A lift motor stands upright over a base plate, shaft down, and drives a screw beside it by toothed belt. This piece carries the motor. Datum: motor axis, top of the base plate.

- Motor: 60 mm square, 1.7 kg, pilot 50 x 3 mm, four 5.5 mm holes on a 70 mm circle at 45°, shaft 30 mm long.
- Pulley on the shaft: 44.2 mm across, top at z = 23.
- Belt: 15 mm wide, middle at z = 13.5, 44 mm across both runs. It leaves toward -x, turned 26° toward -y.
- Base plate: M5 threads at (0, ±46) and (20, ±46).
- Room: 31 mm each way in x, 54 mm each way in y.
- The belt is tensioned by shifting the motor by up to 1 mm.
- The motor must lift out with its pulley on, while this piece stays.
- Peak: 185 N belt pull, 3.8 N m.
- 200 a year.

The belt has to leave sideways under the motor, so the piece is a bridge: a 6 mm roof on two legs, open at both ends. It is milled from a block of 6061-T6, 60 x 103 x 32 mm, which keeps the motor's face parallel to the feet.

The height follows from the 30 mm shaft, which ends 2 mm above the base. The legs stand 81 mm apart. The belt leaves at 26°, and where it passes the end of the leg its back reaches 39.1 mm from the middle. The leg starts at 40.5.

The 50 mm pilot bore goes right through the roof. The 44.2 mm pulley passes it, so motor and pulley come out together. The motor's four screws have M5 threads in the roof.

The holes down through the legs are 7 mm wide for M5 screws. That gives the 1 mm of shift each way that tensions the belt.

The part in build123d (millimetres):

```python
"""Motor bridge."""

import math
from build123d import *

SERVO_60 = dict(square=60, flange=7, pilot=50, pilot_h=3, circle=70, screw=5, shaft=14, shaft_l=30, shaft_grams=60, socket=14)
BRIDGE_L, BRIDGE_H, BRIDGE_T, BRIDGE_LEG = 103, 32, 6, 11
BRIDGE_SCREWS = [(x, y) for x in (0, 20) for y in (-46, 46)]
LOW, HIGH = (Align.CENTER, Align.CENTER, Align.MIN), (Align.CENTER, Align.CENTER, Align.MAX)


def polar(r, angle):
    return r * math.cos(math.radians(angle)), r * math.sin(math.radians(angle))


def ring(d, count, start=0, at=(0, 0)):
    return [(at[0] + x, at[1] + y) for x, y in (polar(d / 2, start + 360 * k / count) for k in range(count))]


def above(points, z):
    return [Pos(x, y, z) for x, y in points]


def disc(d, z0, z1, at=((0, 0),), mode=Mode.ADD):
    with Locations(*above(at, z0)):
        Cylinder(d / 2, z1 - z0, align=LOW, mode=mode)


def drill(places, d, depth):
    with Locations(*places):
        Cylinder(d / 2, depth, align=HIGH, mode=Mode.SUBTRACT)


def lead_in(places, d, size=0.5):
    with Locations(*places):
        Cone(d / 2, d / 2 + size, size, align=HIGH, mode=Mode.SUBTRACT)


def servo_holes(servo):
    return ring(servo["circle"], 4, 45)


with BuildPart() as bridge:
    Box(SERVO_60["square"], BRIDGE_L, BRIDGE_H, align=LOW)
    Box(SERVO_60["square"], BRIDGE_L - 2 * BRIDGE_LEG, BRIDGE_H - BRIDGE_T, align=LOW, mode=Mode.SUBTRACT)
    disc(SERVO_60["pilot"], 0, BRIDGE_H, mode=Mode.SUBTRACT)
    lead_in(above([(0, 0)], BRIDGE_H), SERVO_60["pilot"])
    drill(above(servo_holes(SERVO_60), BRIDGE_H), 5, BRIDGE_T)
    drill(above(BRIDGE_SCREWS, BRIDGE_H), 7, BRIDGE_H)  # wide, to tension the belt

result = bridge.part
```
